In a greased three-stage spur gearbox for a powered leg joint, this is the first intermediate shaft. Heights run from the lower bearing's bottom face.

- Lower 626 bearing (6 × 19 × 6) at 0 to 6, already in the case. The shaft is pressed into it and located by it.
- Upper 626 bearing at 18 to 24, in the lid. It must slide on as the lid closes, with 0.3 mm of end float.
- Carry a 77-tooth wheel, bore 7 mm, at 6.5 to 11.5, without slip.
- Drive an 80-tooth wheel, module 0.6, profile shift -0.3, at 12 to 17.5, at 28.2 mm between centres. The ratio is 80:14.
- Transmit 1.5 N m at peak and run at 870 rpm.
- 240 a year.

With 14 teeth the pinion is only 10 mm over its tips, too small to bore and fit on a shaft, so I cut the teeth on the shaft itself. A profile shift of +0.3 avoids undercut and matches the wheel's -0.3.

The blank is turned from 16MnCr5, the teeth are cut and case hardened, and the seats are ground. The lower seat is 6.005 mm for a light press. The upper journal is 5.99 mm, so the lid's bearing slides on. The teeth end at 17.7, which leaves the 0.3 mm float below that bearing.

The wheel's seat is 7.025 mm, a 0.025 mm press. By a hand estimate it holds about 10 N m against the 1.5 needed, so there is no key to weaken a 7 mm shaft. The tooth roots are 7.26 mm across, so the wheel passes on from below and stops against the teeth. Both ends have 0.3 mm chamfers.

The model, in FreeCAD:

```python
"""Fast shaft. The lower bearing's bottom face, height 0 in the brief, lies at Z = 21.5 here."""

import FreeCAD as App
import Part
from FreeCAD import Vector
from math import acos, cos, degrees, pi, radians, sin, tan


def polar(radius, angle, z):
    return Vector(radius * cos(radians(angle)), radius * sin(radians(angle)), z)


STAGES = [dict(module=0.5, pinion=14, wheel=77, shift=0.3), dict(module=0.6, pinion=14, wheel=80, shift=0.3), dict(module=1, pinion=13, wheel=59, shift=0.4)]
BACKLASH = 0.05
CASE_SHELF = 27.5
GEAR_STEP = 33
GEAR_TOP = 39
GEAR_GAP = 0.5
END_FLOAT = 0.3
SHAFT_BEARING = (6, 19, 6)
UPPER_BEARING_Z = GEAR_TOP + GEAR_GAP
UPPER_JOURNAL = (UPPER_BEARING_Z - END_FLOAT, UPPER_BEARING_Z - END_FLOAT + SHAFT_BEARING[2])
PRESS = 0.025
FAST_SHAFT = [(6.005, CASE_SHELF - SHAFT_BEARING[2], CASE_SHELF), (7 + PRESS, CASE_SHELF, GEAR_STEP), (None, GEAR_STEP, UPPER_JOURNAL[0]), (5.99, *UPPER_JOURNAL)]


def turned(steps):
    return [Part.makeCylinder(d / 2, z1 - z0, Vector(0, 0, z0)) for d, z0, z1 in steps if d]


def gear_data(stage, member):
    """Module, teeth and profile shift."""
    return STAGES[stage]["module"], STAGES[stage][member], STAGES[stage]["shift"] * (1 if member == "pinion" else -1)


def tip_diameter(module, teeth, shift):
    return module * (teeth + 2 + 2 * shift)


def toothed(module, teeth, shift, z0, z1):
    """Involute teeth of 20 degrees, the first on +X."""
    alpha = radians(20)
    base, tip = module * teeth / 2 * cos(alpha), tip_diameter(module, teeth, shift) / 2
    root = tip - 2.25 * module
    involute = lambda a: tan(a) - a
    half = lambda r: degrees((pi / 2 + 2 * shift * tan(alpha) - BACKLASH / module) / teeth + involute(alpha) - involute(acos(min(1, base / r))))
    low = max(root, base)
    flank, edges = (low, 0.6 * low + 0.4 * tip, tip), []
    for k in range(teeth):
        a = 360 * k / teeth
        rising = [polar(r, a - half(r), z0) for r in flank]
        falling = [polar(r, a + half(r), z0) for r in reversed(flank)]
        foot = polar(root, a + half(low), z0)
        if root < base:
            edges.append(Part.LineSegment(polar(root, a - half(low), z0), rising[0]).toShape())
        edges.append(Part.Arc(*rising).toShape())
        edges.append(Part.LineSegment(rising[-1], falling[0]).toShape())
        edges.append(Part.Arc(*falling).toShape())
        if root < base:
            edges.append(Part.LineSegment(falling[-1], foot).toShape())
        edges.append(Part.LineSegment(foot, polar(root, a + 360 / teeth - half(low), z0)).toShape())
    return Part.Face(Part.Wire(edges)).extrude(Vector(0, 0, z1 - z0))


steps = FAST_SHAFT
teeth = gear_data(1, "pinion")

pinion = toothed(*teeth, *next(step[1:] for step in steps if step[0] is None))
shaft = pinion.multiFuse(turned(steps)).removeSplitter()
rims = [e for e in shaft.Edges if isinstance(e.Curve, Part.Circle) and not steps[0][1] + 0.01 < e.Curve.Center.z < steps[-1][2] - 0.01]
shaft = shaft.makeChamfer(0.3, rims)

result = shaft
Part.show(result)
```
